A robot fingertip needs the outer body that touches the goods: it must grip smooth plastic and metal with 10 N without marking them, and stay on under the same force along the finger. Heights are from the last joint's pin. The steel core offers an oval face 13.2 x 12.2 mm at 7 mm, tilted 22 degrees and higher on the palm side. From it rises a stem 2.6 mm thick with three 1.8 mm cross holes, then a round-edged spoon up to 6.4 mm wide, which leans toward the palm from 0.7 mm at height 21 to 5.4 mm at height 37. The finished tip should reach 43 to 44 mm and stay under 16 mm in width beside its neighbours. There are three per hand, 6,000 a year.

Soft contact and good grip on smooth goods point to silicone, injected round the steel core so that nothing needs fitting afterwards. The rubber flows through the three cross holes. A pull of 10 N shears six plug faces, about 15 mm² in all, at 0.65 MPa, and the primed surface helps.

The body starts 13.6 x 12.6 mm at the core's tilted face, slightly over its edge, and tapers to a rounded end at 43.5 mm. It bends toward the palm with the spoon, so about 4.5 mm of rubber lies under the pad, where the grip presses, and about 5 mm beyond the spoon's end.

Across the pad run eight ridges, 0.7 mm wide, 0.2 mm high and 1.5 mm apart, which give edges to hold by. They are low enough to leave the mould without slides.

CAD program (CadQuery, mm):

```python
"""Tip cover."""

import math
import cadquery as cq

TIP_FLANGE = 0.8
TIP_SLANT = 22
TIP_BLADE = 1.3
TIP_SPOON = [(0.15, 1, 1), (0.35, 3, 1.35), (0.85, 3.2, 1.2), (1.08, 1.7, 0.8)]  # share of the way from the knee, half width, half depth
TIP_KEY_D, TIP_KEYS = 1.8, (0.36, 0.64, 0.92)  # holes that the rubber flows through
TIP_ROWS = {  # z, middle y, half width, half depth
    "long": [(7, -0.2, 6.8, 6.3), (14, -0.6, 6.4, 5.7), (21, -1.3, 5.9, 5.3), (27.5, -3.2, 5.8, 5.7), (34, -5.2, 5.5, 5.2), (39, -6.6, 4.7, 4.2), (42.2, -7.4, 3.1, 2.7), (43.5, -7.7, 0.9, 0.8)],
    "short": [(7, -0.2, 6.8, 6.3), (12.5, -0.4, 6.4, 5.7), (17, -0.7, 6, 5.3), (21.5, -1.7, 5.8, 5.4), (26, -2.7, 5.3, 4.9), (30, -3.5, 4.4, 3.9), (32.8, -4, 2.9, 2.5), (34, -4.2, 0.9, 0.8)],
}
RIDGES, RIDGE_STEP, RIDGE_W, RIDGE_H = 8, 1.5, 0.7, 0.2  # across each finger's pad


def turned(point, degrees):
    turn = math.radians(degrees)
    return point * complex(math.cos(turn), math.sin(turn))


def angle(point):
    return math.degrees(math.atan2(point.imag, point.real))


def yz(point, *more):
    return (point.real, point.imag, *more)


def aim(start, end):
    """The place at a point y + zj, with its Z axis towards another."""
    return cq.Location((0, *yz(start)), (1, 0, 0), angle(end - start) - 90)


def outline(plane, corners):
    """A wire drawn anticlockwise round corners (u, v) and circles (u, v, r); a negative r is a hollow."""
    circles = [(complex(*c[:2]), c[2] if len(c) > 2 else 0) for c in corners]
    pairs = list(zip(circles, circles[1:] + circles[:1]))
    normals = [turned((b - a) / abs(b - a), -math.degrees(math.acos((r - s) / abs(b - a)))) for (a, r), (b, s) in pairs]
    first, radius = circles[0]
    wire = plane.moveTo(*yz(first + radius * normals[-1]))
    for k, ((a, r), (b, s)) in enumerate(pairs):
        before, after = normals[k - 1], normals[k]
        if r:
            sweep = angle(after / before) % math.copysign(360, r)
            wire = wire.threePointArc(yz(a + r * turned(before, sweep / 2)), yz(a + r * after))
        wire = wire.lineTo(*yz(b + s * after))
    return wire.close()


def full(turn, fullness):
    """A point of the unit oval: fullness 2 is a circle, 6 nearly a square."""
    u, v = math.cos(turn), math.sin(turn)
    radius = (abs(u) ** fullness + abs(v) ** fullness) ** (-1 / fullness)
    return radius * u, radius * v


def oval(place, half_u, half_v, fullness=2.4):
    points = [cq.Vector(half_u * u, half_v * v, 0) for u, v in (full((k + 1) * math.tau / 16, fullness) for k in range(16))]
    curve = cq.Edge.makeSpline(points, periodic=True, parameters=list(range(17)))
    thirds = [curve.trim(curve.paramAt(k / 3), curve.paramAt((k + 1) / 3)) for k in range(3)]
    return cq.Wire.assembleEdges(thirds).moved(place)


def tip_base(rows, slant):
    return cq.Location((0, rows[0][1], rows[0][0]), (1, 0, 0), -slant)


def tip_blade(size):
    """The bent blade that carries the rubber: a round-edged spoon under the pad, on a stem with holes that key it."""
    rows = TIP_ROWS[size]
    base, knee, end = tip_base(rows, TIP_SLANT), rows[2], rows[5]
    root = [(base * cq.Location((0, y, -TIP_FLANGE / 2))).toTuple()[0][1:] for y in (-2.6, 2.4)]
    foot, knee, end = complex(rows[0][1], rows[0][0]), complex(knee[1] + 0.6, knee[0]), complex(end[1] + 1.2, end[0] - 2)
    stem = outline(
        cq.Workplane("YZ", origin=(-TIP_BLADE, 0, 0)),
        [*root, yz(knee, 1.8), yz((knee + end) / 2, 0.8), yz(knee - 1.8 - 0.5j)],
    ).extrude(2 * TIP_BLADE)
    spoon = cq.Solid.makeLoft(
        [oval(aim(knee, end) * cq.Location((0, 0, share * abs(end - knee))), *halves) for share, *halves in TIP_SPOON]
    )
    keys = (
        cq.Workplane("YZ", origin=(-2 * TIP_BLADE, 0, 0))
        .pushPoints([yz(foot + share * (knee - foot)) for share in TIP_KEYS])
        .circle(TIP_KEY_D / 2)
        .extrude(4 * TIP_BLADE)
    )
    return stem.union(cq.Workplane(obj=spoon)).cut(keys)


def tip_body(rows, slant=0, ridges=0):
    places = [tip_base(rows, slant), *(cq.Location((0, y, z)) for z, y, *_ in rows[1:])]
    smooth = cq.Solid.makeLoft([oval(place, *row[2:]) for place, row in zip(places, rows)])
    body = cq.Workplane(obj=smooth)
    for z in (rows[4][0] - k * RIDGE_STEP for k in range(ridges)):
        chord = cq.Edge.makeLine(cq.Vector(0, -30, z), cq.Vector(0, 30, z)).intersect(smooth)
        ends = [vertex.Y for vertex in chord.Vertices()]
        near, far = min(ends), max(ends)
        half = 0.46 * (far - near)
        ridge = oval(cq.Location((0, near + half - RIDGE_H, z)), 0.95 * rows[4][2], half)
        body = body.union(cq.Workplane("XY").add(ridge).toPending().extrude(RIDGE_W / 2, both=True))
    return body


size = "long"

cover = tip_body(TIP_ROWS[size], TIP_SLANT, RIDGES).cut(tip_blade(size))

result = cover
```
